- Moves in the rear of a drone's starboard fin, 25° each way.
- Datum: height above the boom's axis; mm. The hinge line leans 15.5° aft.
- Opening in the fin: from 1 to 280 up, its front face 8 ahead of the hinge.
- Flush with the fin: at the hinge 14 thick at the bottom and under 11 at the top; trailing edge 64 behind the hinge at the bottom, 43 at the top, 1.6 thick.
- Two hinge points at 56 and 240 up: shank 4.5 × 18, knuckle 5.4 across and 5.2 wide.
- Control horn at 134 up, entering from inboard: tongue 3 thick, from 5.5 to 18.5 behind the hinge. Rod force 20 N at 20 from the hinge.
- Air load up to 1 kPa. Outdoors.
- 40 a year.

Chord and thickness both taper along a leaning hinge, so no plain strip fits. Printed in PA12, the rudder comes out tapered and hollow, with its seats in place.

The nose is round about the hinge, with a radius of about 7 mm at the bottom. It turns in the 8 mm opening without touching. The ends stop 3 mm short below and 2 mm short above.

The side walls are 1 mm to keep the weight behind the hinge low, and the ends are 2 mm. Solid blocks 11 mm wide remain at both hinges and at the horn, where 0.4 N m enters. Each hinge has a pocket 7 mm wide for the knuckle and a 4.6 mm hole for the bonded shank. The horn's slot is 3.1 mm wide and opens inboard, with a small relief at its mouth.

A 4.5 mm hole in each end lets the loose powder out, and later any water.

The model, in build123d:

```python
"""Starboard rudder. The origin lies on the hinge, 134 above the boom's axis; x runs ahead, square to the hinge, y up along it, and z outboard."""

import math
from bisect import bisect
from functools import cache
from build123d import *

GLUE = 0.1
SKIN = 1
UPPER = [(0, 0), (0, 0.045), (0.12, 0.095), (0.375, 0.1), (0.625, 0.06)]
LOWER = [(0, 0), (0, -0.025), (0.04, -0.05), (0.15, -0.051), (0.25, -0.045)]
BREAK_Y = 615
ROOT_LE = 184
ROOT_CHORD = 403
TIP_Y, TIP_LE, TIP_CHORD = 1880, 106, 163
SWEEP = math.degrees(math.atan((TIP_LE - TIP_CHORD - ROOT_LE + ROOT_CHORD) / (TIP_Y - BREAK_Y)))  # of the wing's trailing edge
UP_SLOPE, DOWN_SLOPE = (math.degrees(math.atan(abs(s[-1][1]) / (1 - s[-1][0]) / math.cos(math.radians(SWEEP)))) for s in (UPPER, LOWER))
WEDGE = (UP_SLOPE + DOWN_SLOPE) / 2
SURFACE_CHORD = 52
NOSE_R = SURFACE_CHORD * math.sin(math.radians(WEDGE)) + SKIN
HINGE_D, HINGE_L, HINGE_POCKET = 4.5, 18, (7, 4.5)  # hinge point; the pocket's width, and its depth behind the axis
HORN_T = 3
HORN_SLOT = (-20, -4)
FIN = [(-114, -1200, 2), (-111, -1178, 6), (-100, -1162, 9), (-60, -1121, 11.5), (-32, -1091, 11.5), (-16, -1066, 11.5),
       (0, -1058, 11.5), (16, -1066, 11.5), (36, -1099, 11.5), (80, -1132, 11.5), (205, -1221, 11.5), (255, -1256, 9.5),
       (300, -1288, 7.5), (318, -1306, 6), (326, -1335, 2)]
FIN_TE = -1391
FIN_TE_LEAN = 11.5
FIN_KNEE = 110
FIN_KNEE_LEAN = 7.5
RUDDER_X, RUDDER_LEAN, RUDDER_Z, RUDDER_GAP, RUDDER_HORN_Z, RUDDER_HINGE_Z = -1327, 15.5, (1, 280), (3, 2), 134, (56, 240)


def slope(angle):
    return math.tan(math.radians(angle))


def polar(radius, angle):
    return radius * math.cos(math.radians(angle)), radius * math.sin(math.radians(angle))


def through(rows, x):
    """The row at x on smooth curves through the given rows, which never overshoot them."""
    rates = [[(v - u) / (b[0] - a[0]) for u, v in zip(a, b)] for a, b in zip(rows, rows[1:])]
    ways = [rates[0], *([2 * p * q / (p + q) if p * q > 0 else 0 for p, q in zip(a, b)] for a, b in zip(rates, rates[1:])), rates[-1]]
    k = min(max(bisect([r[0] for r in rows], x) - 1, 0), len(rows) - 2)
    h = rows[k + 1][0] - rows[k][0]
    t = (x - rows[k][0]) / h
    return [(1 + 2 * t) * (1 - t) ** 2 * a + t * (1 - t) ** 2 * h * p + t * t * (3 - 2 * t) * b + t * t * (t - 1) * h * q
            for a, b, p, q in zip(rows[k], rows[k + 1], ways[k], ways[k + 1])]


def curve(*points):
    return Edge.make_line(*points) if len(points) == 2 else Edge.make_bezier(*points)


def fin_edge(z):
    """The fin's trailing edge, and how far ahead of it the section starts to taper."""
    return FIN_TE - z * slope(FIN_TE_LEAN), FIN_KNEE - z * slope(FIN_KNEE_LEAN)


def rudder_section(z, wall=0.0):
    """Round about the hinge, and flush with the fin behind it."""
    x, (edge, knee) = RUDDER_X - z * slope(RUDDER_LEAN), fin_edge(z)
    half = 0.8 + (through(FIN, z)[2] - 0.8) * (x - edge) / knee - wall
    a, b, c, d = ((u, v, z) for u, v in ((x, half), (edge + 12 * wall, 0.8), (edge + 12 * wall, -0.8), (x, -half)))
    return Wire([curve(a, b), curve(b, c), curve(c, d), Edge.make_three_point_arc(d, (x + half, 0, z), a)])


def rod(d, start, end, mode=Mode.ADD):
    way = Vector(end) - Vector(start)
    add(Solid.make_cylinder(d / 2, way.length, Plane(start, z_dir=way)), mode=mode)


def bore(d, start, end):
    rod(d, start, end, Mode.SUBTRACT)


def blind(d, start, end):
    """A drilled hole, with the drill's point beyond its end."""
    way = Vector(end) - Vector(start)
    turned([(0, 0), (d / 2, 0), (d / 2, way.length), (0, way.length + 0.3 * d)], Axis(start, way), Mode.SUBTRACT)


def block(x, y, z, mode=Mode.ADD):
    """A box between two values on each axis."""
    add(Solid.make_box(*(abs(b - a) for a, b in (x, y, z)), Plane((min(x), min(y), min(z)))), mode=mode)


def about(middle, size):
    return middle - size / 2, middle + size / 2


def turned(profile, axis=Axis.Z, mode=Mode.ADD):
    """Revolves a polygon of (radius, height) about the axis."""
    across = Plane(axis.position, z_dir=axis.direction).x_dir
    corners = [axis.position + across * r + axis.direction * h for r, h in profile]
    add(Solid.revolve(Face(Wire.make_polygon(corners)), 360, axis), mode=mode)


HORN_PLACE = Rot(0, WEDGE, 0)  # square to the rudder's inboard face, within a degree


def hinge_seat(y):
    """The pocket for a hinge's knuckle and the hole for its shank, in the surface that is being built."""
    with BuildSketch(Plane(HORN_PLACE)) as pocket:
        with Locations((10 - HINGE_POCKET[1], y)):
            RectangleRounded(20, HINGE_POCKET[0], 1.6)
    extrude(pocket.sketch, 10, both=True, mode=Mode.SUBTRACT)
    blind(HINGE_D + GLUE, (0, y, 0), (-HINGE_L - 1, y, 0))


def horn_slot(top):
    with BuildSketch(Plane(HORN_PLACE * Pos(0, 0, -10))) as slot:
        with Locations((sum(HORN_SLOT) / 2, 0)):
            SlotOverall(HORN_SLOT[1] - HORN_SLOT[0], HORN_T + GLUE)
    extrude(slot.sketch, 10 + top, mode=Mode.SUBTRACT)


def rudder_place(z, side=1):
    """On the rudder's hinge: x square to it, and z outboard, away from the horn."""
    return Plane((RUDDER_X - z * slope(RUDDER_LEAN), 0, z), x_dir=(1, 0, slope(RUDDER_LEAN)), z_dir=(0, side, 0)).location


RUDDER_HINGES = [(RUDDER_HORN_Z - z) / polar(1, RUDDER_LEAN)[0] for z in RUDDER_HINGE_Z]  # along the port hinge, from the horn


@cache
def make_port_rudder():
    """Built about its hinge at the horn; hollow, with powder holes in its ends."""
    own = rudder_place(RUDDER_HORN_Z).inverse()
    low, high = RUDDER_Z[0] + RUDDER_GAP[0], RUDDER_Z[1] - RUDDER_GAP[1]
    with BuildPart() as room:
        add(own * Solid.make_loft([rudder_section(z, 1) for z in (low + 2, FIN[10][0], high - 2)], True))
        for y in (0, *RUDDER_HINGES):
            block((-HINGE_L - 4, 10), about(y, 11), (-10, 10), Mode.SUBTRACT)
    with BuildPart() as rudder:
        add(own * Solid.make_loft([rudder_section(z) for z in (low, FIN[10][0], high)], True))
        add(room.part, mode=Mode.SUBTRACT)
        with Locations(own):
            for z in (low, high):
                bore(4.5, (RUDDER_X - z * slope(RUDDER_LEAN) - 5, 0, z - 4), (RUDDER_X - z * slope(RUDDER_LEAN) - 5, 0, z + 4))
        for y in RUDDER_HINGES:
            hinge_seat(y)
        horn_slot(1.5)
        with Locations(HORN_PLACE):
            block((HORN_SLOT[0] - 4, 4), about(0, HORN_T + GLUE), (-12, -NOSE_R), Mode.SUBTRACT)
    return rudder.part


part = make_port_rudder()

with BuildPart() as mirrored:
    add(part.mirror(Plane.XZ))

result = mirrored.part
```
